The gripper ends at the top in four round posts, and the robot carries a separate flange plate. Your plate joins the two, and it stays on the gripper. Datum: the tool's axis, x across, y along.

- Below: posts 13 mm across at (±55, ±75), with M6 threads in their ends. Each may pull with 475 N.
- Above: the flange plate, 125 mm square. Four M6 x 16 bolts come down through its 8 mm at (±55, ±55). Two 5 mm dowels at (±40, 55) must stand 4 mm up into it.
- Wrist bolts hang under the flange plate on circles up to 100 mm: M8 heads on 16 mm washers, 9.6 mm deep in all. None lies beyond x = ±43.3.
- Ejector lids lie 7 mm below the posts' upper ends.

A gripper returned from service must sit within 0.5 mm. 100 a year.

The wrist bolts' heads need 9.6 mm, more than the 7 mm between lids and posts' ends, so the plate must be open in the middle. The washers reach a radius of 58 mm, and an opening 119 mm across clears them by 1.5. In x they reach only 51.3, so the opening is flattened to 110 mm there. That leaves strips 7.5 mm wide at the sides. They carry little, because every post stands just 20 mm from a flange bolt.

I cut the plate from 6.35 mm 6061-T6 by laser, 125 x 165 mm. The thickness gives the M6 flange bolts a full diameter of thread. With it, the M8 heads still clear the lids by 2.7 mm.

Post seats and all holes are then milled in one set-up. The seats are 13.2 mm across and 1 mm deep, and locate the plate on its posts. The dowel holes are 4.98 mm, a press fit. Both dowels lie on the same side of the axis, so the gripper cannot go on the wrong way round.

The model, in CadQuery:

```python
"""Base plate."""

import cadquery as cq

CLEARANCE = {4: 4.5, 5: 5.5, 6: 6.6}
LEAD_IN = 0.3
CORNERS = [(-1, -1), (1, -1), (1, 1), (-1, 1)]
POSTS = [(55 * i, 75 * j) for i, j in CORNERS]
POST_D = 13
POST_PLAY = 0.2
POST_SEAT = 1
POST_SEAT_D = POST_D + POST_PLAY
FLANGE_W = 125
FLANGE_BOLTS = [(55 * i, 55 * j) for i, j in CORNERS]
BASE_L, BASE_T, BASE_CORNER = 165, 6.35, 4
BASE_OPENING, BASE_OPENING_W = 119, 110  # clears the robot's bolts with ISO 7089 washers
FLANGE_DOWELS = [(-40, 55), (40, 55)]
FLANGE_DOWEL_SEAT_D = 4.98


def base_opening():
    return (
        cq.Workplane("XY")
        .circle(BASE_OPENING / 2)
        .extrude(BASE_T)
        .intersect(
            cq.Workplane("XY").box(
                BASE_OPENING_W, BASE_L, BASE_T, centered=(True, True, False)
            )
        )
    )


plate = (
    cq.Workplane("XY")
    .box(FLANGE_W, BASE_L, BASE_T, centered=(True, True, False))
    .edges("|Z")
    .chamfer(BASE_CORNER)
    .pushPoints(POSTS)
    .circle(POST_SEAT_D / 2)
    .cutBlind(POST_SEAT)
    .pushPoints(FLANGE_DOWELS)
    .circle(FLANGE_DOWEL_SEAT_D / 2)
    .cutBlind(BASE_T)
    .faces("<Z")
    .edges("%CIRCLE")
    .chamfer(LEAD_IN)
    .cut(base_opening())
    .pushPoints(FLANGE_BOLTS)
    .circle(6 / 2)
    .cutBlind(BASE_T)
    .pushPoints(POSTS)
    .circle(CLEARANCE[6] / 2)
    .cutBlind(BASE_T)
)

result = plate
```
